- Clamps a removable lance to a spray gun, by hand, without tools.
- Datum: the plane where the gun's spigot flange meets the end of the lance fitting.
- Gun side: a flange 20.3 mm in diameter and 5 mm thick, its edges chamfered 0.4 mm, with a 17.3 mm neck behind it. The nut must turn freely on this neck.
- Lance side: an M22 x 1.5 male thread, 12 mm long from the datum. A 29 mm shoulder follows at 15.15 mm.
- Water in a 14 mm sealed bore pushes the two apart: 2.4 kN at 159 bar, 3.2 kN at 210 bar peaks.
- A plastic hand grip will be moulded around the nut and must not slip on it.
- Wet, gritty, undone often; 50,000 a year.

The nut pulls on the back of the spigot's flange through an inner shoulder. A 17.5 mm hole clears the neck by 0.1 mm all round and still catches the flange on about 58 mm². At 3.2 kN that is 56 MPa, moderate for brass. The shoulder is 3 mm thick, so shear stays near 17 MPa.

From there the nut reaches 11 mm past the joint, and nearly all of the lance's thread is engaged. It ends 4 mm short of the lance's shoulder, so tightening always clamps the flange and never bottoms. Total length is 19 mm. The M22 thread is 13.5 mm long in a bore 16 mm deep, which gives the tap room to run out.

A 28 mm outside leaves 3 mm of wall over the thread. C360 brass turns quickly, does not rust and runs well on a wet thread. The outside is drawn as a plain cylinder; a knurled band still has to be added to key it into the moulded grip.

The part in FreeCAD (millimetres):

```python
"""Coupling nut. Z runs from its gun end toward the lance; the brief's datum is at Z = 8."""

import FreeCAD as App
import Part
from FreeCAD import Vector

M22 = (22, 1.5)
NUT = (28, 19)

diameter, length = NUT
size, pitch = M22

# The turned piece, chamfered at both ends
nut = Part.makeCylinder(diameter / 2, length)
nut = nut.makeChamfer(0.4, [e for e in nut.Edges if isinstance(e.Curve, Part.Circle)])

# Holes along the axis: thread, core and through bore
top = Vector(0, 0, length)
down = Vector(0, 0, -1)
nut = nut.cut(Part.makeCylinder(size / 2, 13.5, top, down))
nut = nut.cut(Part.makeCylinder((size - pitch) / 2, 16, top, down))
nut = nut.cut(Part.makeCylinder(17.5 / 2, length, top, down))

result = nut
Part.show(result)
```
